At each end of a row of four AA cells, the current has to leave the battery bay for a wire above it. One design serves both the plus and the minus end.

- Heights are from the inside of the bay's roof, which is 1.6 mm thick. The cell's axis lies 7.7 mm below it.
- A slot in the plastic end wall, 10.4 mm wide and 0.45 mm deep at the roof, takes the part from below. It widens downward by 0.6° at each edge. Above it, an opening 4.2 mm wide leads through the roof.
- Plus end: the cell's pip, at least 1 mm high, comes through a guard with its face 2.05 mm from the wall. A flat cell end must not make contact.
- Minus end: a coil spring, 4 mm inside, is soldered on.
- A stranded 26 AWG lead is soldered on above the roof, where there is 8 mm of height. Pulling the lead must not lift the part out.
- Up to 2 A; 100,000 a year.

The lead has to be soldered outside the bay, away from the cells, so the plate grows a tab through the roof. The tab is 3.6 mm wide and 6.1 mm long, which leaves 4.5 mm standing above the roof. A 1.5 mm hole near its end holds the stripped lead while it is soldered.

The plate below is wider than the opening, so its shoulders stop against the roof. They set the height and take any pull on the lead. Two saw teeth on each edge bite into the slot and stop the plate from dropping back.

One dimple, 1.1 mm high, serves both ends. Its top stands 1.5 mm from the wall, where only a pip can reach it, and its 4 mm base centres the spring at the minus end. So one die makes both terminals, stamped from 0.4 mm DC01 steel and nickel plated for soldering.

The model, in CadQuery:

```python
"""Battery terminal, drawn flat: x across the bay from the cell's axis, y up from the plate's lower edge, 12.7 mm below the bay's roof, and z from the end wall into the bay.

CELL_Z, PLATE_LOW, BAY_ROOF and TAB_TOP are heights above the floor that the toy stands on.
"""

import math
import cadquery as cq

DRAFT = 0.6
CELL_Z = 30
PLATE_T, PLATE_EDGE, PLATE_LOW, BARB, DIMPLE_D, DIMPLE_H = 0.4, 5.2, 25, 0.2, 1.8, 1.1
BAY_ROOF = 37.7
TAB_TOP = 43.8
TAB_W = 3.6


def lean(height, draft=DRAFT):
    return abs(height) * math.tan(math.radians(draft))


def post(x, y, z0, z1, d, draft=DRAFT):
    """A drafted round that is d across at z1 and wider toward z0."""
    return cq.Solid.makeCone(d / 2 + lean(z1 - z0, draft), d / 2, abs(z1 - z0), cq.Vector(x, y, z0), cq.Vector(0, 0, z1 - z0))


def barbed_outline(half, height, tab=0):
    """A plate that enters its tapered slots top first; two saw teeth on each edge bite into them."""
    teeth = [corner for depth in (7.5, 3.5) for corner in ((half - 0.2, height - depth), (half + lean(depth) + BARB, height - depth), (half - 0.2, height - depth + 1.5))]
    edge = [(half - 0.2, 0), *teeth, (half - 0.5, height)]
    edge += [(TAB_W / 2, height), (TAB_W / 2, height + tab)] if tab else []
    return edge + [(-x, y) for x, y in edge[::-1]]


TERMINAL = barbed_outline(PLATE_EDGE, BAY_ROOF - PLATE_LOW, TAB_TOP - BAY_ROOF)
PLATE_HOLE, WIRE_HOLE_Y, DIMPLE_Y = 1.5, TAB_TOP - PLATE_LOW - 1.8, CELL_Z - PLATE_LOW
TERMINAL_HOLES = [(0, WIRE_HOLE_Y)]
TERMINAL_DIMPLES = [(0, DIMPLE_Y)]

plate = (
    cq.Workplane("XY")
    .polyline(TERMINAL)
    .close()
    .pushPoints(TERMINAL_HOLES)
    .circle(PLATE_HOLE / 2)
    .extrude(PLATE_T)
)
for x, y in TERMINAL_DIMPLES:
    plate = plate.union(cq.Workplane(obj=post(x, y, PLATE_T, PLATE_T + DIMPLE_H, DIMPLE_D, 45)))
    plate = plate.cut(cq.Workplane(obj=post(x, y, 0, DIMPLE_H, DIMPLE_D, 45)))

result = plate
```
